This cross wall closes the front of the drive bay in the welded hull of a small tracked carrier. 30 are needed a year.

Datum: hull floor and centreline, x to the left.
- It joins two side walls 372 mm apart and the floor. The folds between them have a 5 mm inside radius.
- A lid frame lies on top, 246 mm above the floor.
- A 120 mm fan housing sits at x 0, 73 mm up. It needs a 116 mm opening and four M4 screws on a 105 mm square.
- Two snap-in rubber cable entries, with 4 mm grooves, sit 195 mm up: one at x -80 for a 38 x 76 mm window, one at x +80 for 38 x 40 mm. Window corners have a 6 mm radius.
- Four brackets, two in front and two behind, lie in the outer 84 mm of each side, welded to it and to the side walls. The front two carry 2.3 kN each, downwards, 60 mm ahead of the wall and 36 mm from the side wall.
- Outdoors, with mud and hosing.

The grooves of the cable entries settle the thickness: 4 mm. That also gives an M4 thread more than five turns, so the fan's screws can go straight into the sheet, without nuts that nobody could hold inside the bay.

The front brackets' loads stand 60 mm ahead of the wall, and that moment of 138 N m each would bend the sheet if the wall held them alone. But each bracket is also welded to its side wall, up to 90 mm ahead of this one, and that weld takes the moment: it bears about 1.5 kN at its front end and holds the bracket down with 0.3 kN at its rear end. The bracket's weld on the wall ends 76 mm from the side wall, so the wall carries about 2.3 x 36 / 76 = 1.1 kN. This runs down in its own plane and into its welds with the side walls, so plain S235 is enough and the sheet needs no folds. I laser-cut the outline and all openings in one go, then tap the four holes.

The wall is 372 mm wide and 246 mm high. Its two lower corners are cut off by 6 mm, because a square corner would stand on the hull's 5 mm bend radius and hold the wall off the floor. This leaves a gap of up to 2.2 mm at each fold, which the weld must fill to keep mud and water out of the bay. The taller window leaves 13 mm of sheet below the lid frame, and the fan's opening leaves 15 mm above the floor. The wall is powder-coated with the welded hull, with its threads masked.

The model, in FreeCAD:

```python
"""Drive wall, drawn lying flat: x to the left from the centreline, y up from the hull's floor, z toward the front."""

import FreeCAD as App
import Part
from FreeCAD import Vector

SIDES = (1, -1)
BEND = {2: 2, 3: 3, 4: 5, 5: 6, 6: 8, 8: 10}  # inside bend radius for each sheet thickness
HULL_HALF, HULL_T = 190, 4
HULL_IN = HULL_HALF - HULL_T
HULL_BOTTOM = 85  # ground clearance
FLOOR = HULL_BOTTOM + HULL_T
BAY_TOP = 335
VENT_BORE = 116
VENT_SCREWS = 105
FAN_Z = 162
LANE = 18  # spacing of the holes in a cable entry plate
BAY_ENTRY = (80, 284)


def outline(*corners):
    """A face through the corners."""
    points = [Vector(x, y, 0) for x, y in corners]
    return Part.Face(Part.makePolygon(points + points[:1]))


def grid_of(long, wide):
    return [(a * long / 2, b * wide / 2) for a in SIDES for b in SIDES]


def wall_outline(top, bottom):
    corner = BEND[HULL_T] + 1
    return outline((-HULL_IN, top), (-HULL_IN, bottom + corner), (corner - HULL_IN, bottom), (HULL_IN - corner, bottom), (HULL_IN, bottom + corner), (HULL_IN, top))


def entry_window(x, y, rows):
    width, height = 2 * LANE + 2, rows * LANE + 4
    window = Part.makeBox(width, height, HULL_T, Vector(x - width / 2, y - height / 2, 0))
    return window.makeFillet(6, [e for e in window.Edges if e.BoundBox.ZLength > HULL_T / 2])


def vent_holes(z):
    y = z - FLOOR
    holes = [Part.makeCylinder(VENT_BORE / 2, HULL_T, Vector(0, y, 0))]
    for dx, dy in grid_of(VENT_SCREWS, VENT_SCREWS):
        holes.append(Part.makeCylinder(4 / 2, HULL_T, Vector(dx, y + dy, 0)))
    return holes


wall = wall_outline(BAY_TOP - FLOOR, 0).extrude(Vector(0, 0, HULL_T))
cutters = vent_holes(FAN_Z)
for s, rows in ((-1, 4), (1, 2)):
    cutters.append(entry_window(s * BAY_ENTRY[0], BAY_ENTRY[1] - FLOOR, rows))
wall = wall.cut(cutters)

result = wall
Part.show(result)
```
